Each end of a motor's steel core needs an insulating piece, on which the copper coils are wound. The motor runs from a 380 V supply inside a mains-powered handheld tool. Two per motor, 2,000 a year.

- Core: outside Ø74, bore Ø40, nine teeth 6.5 mm wide. The slots reach from Ø43.6 to Ø66 and open to the bore through mouths 2.5 mm wide. An insulating coat 0.25 mm thick lines the slots.
- One coil sits on each tooth. The coils' ends reach 10 mm beyond the core. At one end their links and leads are laced into a ring, Ø56 to Ø64, which reaches 12 mm.
- The rotor, Ø39, turns inside; the earthed frame has flats 72 mm apart outside.
- The piece must keep the coils off the core's edges, the rotor and the frame, bear the pull of the wire, and leave slots and mouths free for winding.
- Varnish fixes it afterwards.

The piece has to repeat the core's face, so its plan is the same nine-toothed shape: 2 mm thick, with teeth 7.2 mm wide under the coils. Teeth flush with the steel, at 6.5 mm, would end 0.25 mm a side short of the slots' coat, and the taut wire would bear on the coat at the core's edges. At 7.2 mm they stand 0.1 mm a side beyond the coat and hold the wire off it. The winding's designer is asked to widen the coils' eyes from 7 to 7.2 mm to suit. PA6 with 30% glass is stiff enough for the wire's pull, and the grade is flame-retardant because it touches live copper.

Two ring walls rise to 10 mm above the core and hold the coils between them. The ring of links and leads stands 2 mm above the walls, but 4 mm clear of the frame's flats. The outer one runs from Ø66 to Ø69.4, leaving 1.3 mm to the frame's flats. The inner one runs from Ø40.4 to Ø43.6, so nothing stands into the core's bore. The walls are 1.7 and 1.6 mm thick at their root and thin out by 0.3 mm toward the top, which gives draft.

Nine gaps through the inner wall continue the slot mouths. They widen from 2.5 to about 3.3 mm, so the wire finds its way in. With no undercut, a plain two-part mould does.

The part in build123d (millimetres):

```python
"""Stator insulator. Lies on an end of the core; its walls keep the coils off frame and rotor."""

from build123d import *

STATOR_BORE = 40
TEETH, TOOTH_WIDTH, FLOOR_D, TOP_D, MOUTH = 9, 6.5, 66, 43.6, 2.5  # of the core and its slots
SLOT_COAT, COAT_LAP = 0.25, 0.1  # the piece's teeth reach past the coat, to hold the taut wire off it
INSULATOR = 2
INSULATOR_HEIGHT = 10


def outline(points, plane=Plane.XY, radius=0):
    with BuildSketch(plane) as sketch:
        turn = sum(a[0] * b[1] - a[1] * b[0] for a, b in zip(points, [*points[1:], points[0]]))
        Polygon(*(points if turn > 0 else points[::-1]), align=None)
        if radius:
            fillet(sketch.vertices(), radius)
    return sketch.sketch


def lamination(tooth_width, outside, inside):
    with BuildSketch() as sketch:
        Circle(outside / 2)
        Circle(FLOOR_D / 2, mode=Mode.SUBTRACT)
        Circle(TOP_D / 2)
        with PolarLocations(TOP_D / 2, TEETH, 180 / TEETH):
            Rectangle(6, MOUTH, mode=Mode.SUBTRACT)
        with PolarLocations((FLOOR_D + TOP_D) / 4, TEETH):
            Rectangle((FLOOR_D - TOP_D) / 2 + 1, tooth_width)
        Circle(inside / 2, mode=Mode.SUBTRACT)
    return sketch.sketch


outside, inside = FLOOR_D + 3.4, STATOR_BORE + 0.4
with BuildPart() as part:
    extrude(lamination(TOOTH_WIDTH + 2 * (SLOT_COAT + COAT_LAP), outside, inside), INSULATOR)
    for wide, narrow in ((outside, FLOOR_D), (TOP_D, inside)):
        wall = [(narrow / 2, INSULATOR), (narrow / 2 + 0.15, INSULATOR_HEIGHT), (wide / 2 - 0.15, INSULATOR_HEIGHT), (wide / 2, INSULATOR)]
        revolve(outline(wall, Plane.XZ), Axis.Z)
    with BuildSketch(Plane.XY.offset(INSULATOR)):
        with PolarLocations(TOP_D / 2, TEETH, 180 / TEETH):
            Rectangle(6, MOUTH)
    extrude(amount=INSULATOR_HEIGHT, taper=-3, mode=Mode.SUBTRACT)

result = part.part
```
